- Ties the inner edge of a flapping wing's skin to its shaft, yet lets the wing twist.
- Shaft: 1.48 diameter carbon rod. The tie swings with it and must come off when a wing is changed.
- Skin: 0.02 film, parallel to the shaft, its middle plane 0.46 in front of the shaft's axis. Its edge is 7.7 from that axis.
- Along the shaft, measured from the wing's spar: a spring ends at 9.1, and the skin's edge ends at 28.5.
- Twist: 60 degrees each way at the outer wing, which takes 5 mm of free length between shaft and skin.
- Beats at 30 Hz; every milligram counts.
- 40 a year.

The tie has to be as limp as the skin, so it is a strip of the same 0.02 mm polyester, laser cut and formed warm round a 1.55 mm rod. It is 19.1 mm long along the shaft, from 9.4 to 28.5, which leaves 0.3 to the spring.

Its bore is 1.55 mm, so it slides onto the 1.48 mm shaft. A spot of rubber cement is enough to hold it there, and rubs free for a repair.

The twist needs spare length. One upright fold just inside the skin's edge holds it: 7.4 mm of film over 2.4 mm of run, so 5 mm to give. A flat strip would go taut and stop the twist.

At the outer end the strip laps 2 mm onto the skin for its bond. At the other end it wraps the shaft and comes back onto itself with a lap of 1.5.

The model, in build123d:

```python
"""Root sleeve.

The shaft's axis is x = y = 0; the skin lies toward +x, and its front toward -y.
z = 0 is halfway along the sleeve, 18.95 from the wing's spar.
"""

from math import cos, radians, sin
from build123d import *

SHAFT_D = 1.5
SPAR_D = 0.8
FILM_T = 0.02
SLEEVE_PLAY = 0.05
SLEEVE_SLOPE, SLEEVE_LAP, SLEEVE_BEND_R = 25, 1.5, 1  # how the strip, once round the shaft, comes back onto itself
ROOT_SLOPE, ROOT_LAP = 7, 2  # the root sleeve's run-in, and its lap on the panel
SLACK_X, SLACK_R, SLACK_RISE = 7.6, 0.6, 1.8
WING_ROOT_X, ROOT_TOP, ROOT_CHORD = 7.7, 9.4, 28.5  # the skin's edge from the shaft's axis; the sleeve's two ends from the spar
PANEL_Y = SPAR_D / 2 + SLEEVE_PLAY + FILM_T / 2  # the film's middle plane, before the spar
ROOT_SLEEVE_R = (SHAFT_D + SLEEVE_PLAY - FILM_T) / 2


def sleeve_run(radius, slope, flat_end, lift=0, lap=SLEEVE_LAP):
    """Middle line of a strip that comes in along the panel from u = flat_end, wraps a rod at the origin and returns.
    Gives its start and its steps: a length, or (radius, angle). lift: how far outside the film it lies."""
    steps, start = [], (flat_end, -PANEL_Y - lift)
    if slope:
        ramp = (radius * cos(radians(slope)) - PANEL_Y - SLEEVE_BEND_R * (1 - cos(radians(slope)))) / sin(radians(slope))
        steps += [flat_end - ramp * cos(radians(slope)) - (radius + SLEEVE_BEND_R) * sin(radians(slope)), (SLEEVE_BEND_R - lift, slope), ramp]
    else:
        steps += [flat_end]
    back = (radius * cos(radians(SLEEVE_SLOPE)) + PANEL_Y - 1.5 * FILM_T - SLEEVE_BEND_R * (1 - cos(radians(SLEEVE_SLOPE)))) / sin(radians(SLEEVE_SLOPE))
    return start, steps + [(radius + lift, -180 - slope - SLEEVE_SLOPE), back, (SLEEVE_BEND_R - lift, SLEEVE_SLOPE), lap]


SLACK = [WING_ROOT_X + ROOT_LAP - SLACK_X, (SLACK_R, -90), SLACK_RISE, (SLACK_R, 180), SLACK_RISE, (SLACK_R, -90)]
ROOT_SLEEVE = (WING_ROOT_X + ROOT_LAP, -PANEL_Y - FILM_T), SLACK + sleeve_run(ROOT_SLEEVE_R, ROOT_SLOPE, SLACK_X - 4 * SLACK_R, FILM_T)[1]


def folded(run, thickness):
    """The section of a strip of that thickness along a sleeve's run."""
    start, steps = run
    with BuildSketch(mode=Mode.PRIVATE) as section:
        with BuildLine():
            ends = []
            for side in (thickness / 2, -thickness / 2):
                at, way = Vector(start) + Vector(0, -side), Vector(-1, 0)
                ends.append(at)
                for step in steps:
                    edge = JernArc(at, way, step[0] - side * (1 if step[1] > 0 else -1), step[1]) if isinstance(step, tuple) else Line(at, at + way * step)
                    at, way = edge @ 1, edge % 1
                ends.append(at)
            Line(ends[0], ends[2])
            Line(ends[1], ends[3])
        make_face()
    return section.sketch


run = ROOT_SLEEVE
thickness = FILM_T
width = ROOT_CHORD - ROOT_TOP

section = folded(run, thickness)
with BuildPart() as wrap:
    with BuildSketch():
        add(section)
    extrude(amount=width / 2, both=True)

result = wrap.part
```
